Close the outer end of a bearing sleeve and clamp the bearing cups in it. Take the back of the outer cup as zero and measure outward.

The cup is 47 mm outside. The sleeve's bore is 47.02 mm up to 5.5, and its M50 x 1.5 thread runs from 8.5 to its end at 19.5. Inside, a 32 mm locknut turns out to 6.4 and a 20 mm shaft end to 7.5. Nothing may stand beyond the sleeve's end, where a face spanner must seat.

The cap is tightened to 50 N m, which clamps with about 8 kN, and the shaft adds 3.5 kN of thrust. Oil must not pass. 600 a year are wanted.

Nose, thread and pocket are turned in one chucking from C45 bar, so the nose presses squarely on the cup.

The nose is 46.94 mm across, a free fit in the bore. It carries an O-ring groove that seals there, ahead of the thread. A pocket 40 mm wide and 8.8 deep gives the locknut 4 mm all round and the shaft end 1.3 mm.

Between groove and pocket the wall is 2 mm. That is the weakest section: 11,500 N over π/4 x (44² - 40²) = 264 mm² gives 44 MPa, which is low for this steel.

The back is a solid disc 10.2 mm thick with two blind 5 mm holes for a pin spanner, so no hole goes through to the oil. It ends 0.5 mm inside the sleeve and leaves the sleeve's own spanner face free.

CAD program (CadQuery, mm):

```python
"""Cartridge cap. z points outward, and the back of the outer cup, the brief's zero, lies at z = 74.5."""

import cadquery as cq

MOUTH = 0.3  # countersink of a hole, a side
GROOVE = {1.5: (1.25, 2), 2: (1.5, 2.7)}  # O-ring cord: depth and width of its groove
WORM_BEARING = (20, 47, 15.25, 14, 12)  # 30204
CUP_Z = 44
PAIR_Z = CUP_Z + WORM_BEARING[2]
CAP_START = PAIR_Z + WORM_BEARING[2]
CAP_D, CAP_THREAD_Z, CAP_END, CAP_RING_Z, CAP_ROOM_D, CAP_ROOM_Z = 50, 83, 93.5, 77.3, 40, 83.3
PIN_D, PIN_CIRCLE, PIN_DEPTH = 5, 36, 5  # for a pin spanner


def ring_groove(bore, cord, z):
    """Bottom diameter and ends of the groove for an O-ring that seals in that bore."""
    depth, width = GROOVE[cord]
    return bore - 2 * depth, z - width / 2, z + width / 2


def cylinder(d, z0, z1):
    return cq.Workplane("XY", origin=(0, 0, z0)).circle(d / 2).extrude(z1 - z0)


thread = cylinder(CAP_D, CAP_THREAD_Z, CAP_END).faces("<Z or >Z").edges().chamfer(1)

cap = (
    cylinder(WORM_BEARING[1] - 0.06, CAP_START, CAP_THREAD_Z)
    .union(thread)
    .cut(cylinder(CAP_ROOM_D, CAP_START, CAP_ROOM_Z))
    .faces("<Z")
    .edges()
    .chamfer(0.3)
)

groove_d, groove_z0, groove_z1 = ring_groove(WORM_BEARING[1], 2, CAP_RING_Z)
groove = (
    cq.Workplane("XY", origin=(0, 0, groove_z0))
    .circle(groove_d / 2 + 4)
    .circle(groove_d / 2)
    .extrude(groove_z1 - groove_z0)
)

result = (
    cap.cut(groove)
    .faces(">Z")
    .workplane(origin=(0, 0, CAP_END))
    .pushPoints([(PIN_CIRCLE / 2, 0), (-PIN_CIRCLE / 2, 0)])
    .cskHole(PIN_D, PIN_D + 2 * MOUTH, 90, depth=PIN_DEPTH)
)
```
